Design the plate that ties a small quadcopter together. Datum: its centre, nose to -y.

Four motors hang under it at (±33.1, ±33.1). Each has four M2 screws on a 9 mm circle, turned +5 degrees at front right (-x, -y) and rear left, -5 at the other two. A 3 mm clip and the shaft's end stand up to 1.5 mm above each motor's face. Guard posts below take 2 mm thread-forming screws 18.4 mm out on both axes. Rubber dampers with 3 mm necks sit at (±11.3, -21) and (±12.6, 21.3); their length will follow your thickness. A tie at (-4.7, 23) holds two 2.3 mm leads. An 8 x 2.6 mm plug passes through at (3.8, 8.9), turned 45 degrees.

The rotors draw their air past the plate, so cover little. A crash puts 60 N, up or down, on one motor; nothing may stay bent. We can't work carbon laminate. 20,000 a year.

The crash load sizes the arms. Each is 3.8 mm wide and 2 mm thick, with its narrow end 15 mm from the motor: 6 x 60 x 15 / (3.8 x 2²) = 355 MPa. 7075-T6 yields near 500 MPa; 6061-T6, at about 275, would bend. Side braces 2.9 mm wide join the front and rear motors and share the load.

A flat part at this volume suits a progressive die, so everything is a through-cut at one thickness. Two side bays, four vents and a central window open the plate to air, and the window also passes the plug. The bays end 1.7 mm from the nearest motor screw holes. That is too thin a web for the die, which wants at least the sheet's own 2 mm, and other webs beside the 2.2 mm holes are as thin. So the die cuts the outline, the openings and the larger holes, and all the 2.2 mm holes must be drilled afterwards.

The motor pads are rounded squares turned with their screw patterns, so the outer holes keep about 1.7 mm of metal beyond them. Relief holes of 3.5 mm clear the clips. Screw and tie holes are 2.2 mm, the damper holes 3 mm.

The model, in build123d:

```python
"""Main plate."""

from math import cos, radians, sin, sqrt
from build123d import *

MOTOR_DIAGONAL = 93.7
ARM = MOTOR_DIAGONAL / sqrt(8)  # x and y of each rotor
PLATE_T = 2
M2_CLEAR = 2.2
MOTOR_PCD, MOTOR_TWIST, RELIEF_D = 9, 5, 3.5  # motor face: 4 x M2 on a 9 mm circle
PAD_CORNER, PAD_R = 8.4, 2.7
BRACE_IN, BRACE_OUT = 35, 37.9
PLATE_END, PLATE_SIDE = 26, 19.5
STACK_PITCH = 26  # whoop board pattern, 26 x 26, on the diagonals
STACK_R = STACK_PITCH / sqrt(2)
STACK = [(STACK_R, 0), (0, STACK_R), (-STACK_R, 0), (0, -STACK_R)]
FRONT_DAMPER, REAR_DAMPER = (11.3, -21), (12.6, 21.3)
DAMPERS = [(side * x, y) for x, y in (FRONT_DAMPER, REAR_DAMPER) for side in (-1, 1)]
TIE_AT = (-4.7, 23)
TIE_SPAN = 5.8
TIE_HOLES = [(TIE_AT[0] + side * TIE_SPAN / 2, TIE_AT[1]) for side in (-1, 1)]
BAY_END = 25.8
PLATE_BAY = [(BRACE_IN, BAY_END, 1.4), (29.9, BAY_END, 3), (PLATE_SIDE, 15.4, 4), (PLATE_SIDE, 4.6, 5)]
PLATE_BAY_TIP = (21.6, 0, 5)
PLATE_VENT = [(16, 12, 2), (15.6, 18, 1.4), (7.5, 16.2, 1.4), (13, 9, 1.4)]
PLATE_WINDOW = [(0, 16, 2), (-9.5, 7, 2), (-9.5, -7, 2), (0, -16, 2), (9.5, -7, 2), (9.5, 7, 2)]
ROTORS = [("front right", -ARM, -ARM, MOTOR_TWIST, 1, 278), ("front left", ARM, -ARM, 90 - MOTOR_TWIST, -1, 256),
          ("rear left", ARM, ARM, 180 + MOTOR_TWIST, 1, 294), ("rear right", -ARM, ARM, 270 - MOTOR_TWIST, -1, 262)]
DAMPER_NECK_D = 3


def polar(r, angle, x=0, y=0):
    return x + r * cos(radians(angle)), y + r * sin(radians(angle))


def flipped(rows, x=-1, y=1):
    """The mirror image of a run of corners, in the order in which an outline goes on."""
    return [(x * a, y * b, r) for a, b, r in reversed(rows)]


def outline(rows):
    """A flat face through corners (x, y, radius)."""
    with BuildSketch() as sketch:
        with BuildLine():
            Polyline([row[:2] for row in rows], close=True)
        make_face()
        for x, y, r in rows:
            if r:
                fillet(sketch.vertices().sort_by_distance((x, y, 0))[0], r)
    face = sketch.face()
    return face if face.normal_at().Z > 0 else -face


def plate_corners():
    quarter = [(BRACE_OUT, 29.7, 6), (*polar(PAD_CORNER, MOTOR_TWIST, ARM, ARM), PAD_R), (*polar(PAD_CORNER, 90 + MOTOR_TWIST, ARM, ARM), PAD_R),
               (25.8, 33.6, PAD_R), (26.2, 27.5, 5), (20.4, 21.7, 2.5), (13.6, PLATE_END, 4)]
    half = quarter + flipped(quarter)
    return half + flipped(half, 1, -1)


def plate_openings():
    """The corners of the window, the four vents and the two bays."""
    bay = PLATE_BAY + [PLATE_BAY_TIP] + flipped(PLATE_BAY, 1, -1)
    return [PLATE_WINDOW, *(flipped(PLATE_VENT, x, y) for x in (-1, 1) for y in (-1, 1)), bay, flipped(bay)]


def plate_holes():
    """Diameter: centres."""
    motor_screws = [polar(MOTOR_PCD / 2, turn + 90 * k, x, y) for _, x, y, turn, *_ in ROTORS for k in range(4)]
    return {M2_CLEAR: motor_screws + STACK + TIE_HOLES, DAMPER_NECK_D: DAMPERS, RELIEF_D: [row[1:3] for row in ROTORS]}


with BuildPart() as plate:
    with BuildSketch():
        add(outline(plate_corners()))
        add([outline(rows) for rows in plate_openings()], mode=Mode.SUBTRACT)
        for d, centres in plate_holes().items():
            with Locations(*centres):
                Circle(d / 2, mode=Mode.SUBTRACT)
    extrude(amount=PLATE_T)

result = plate.part
```
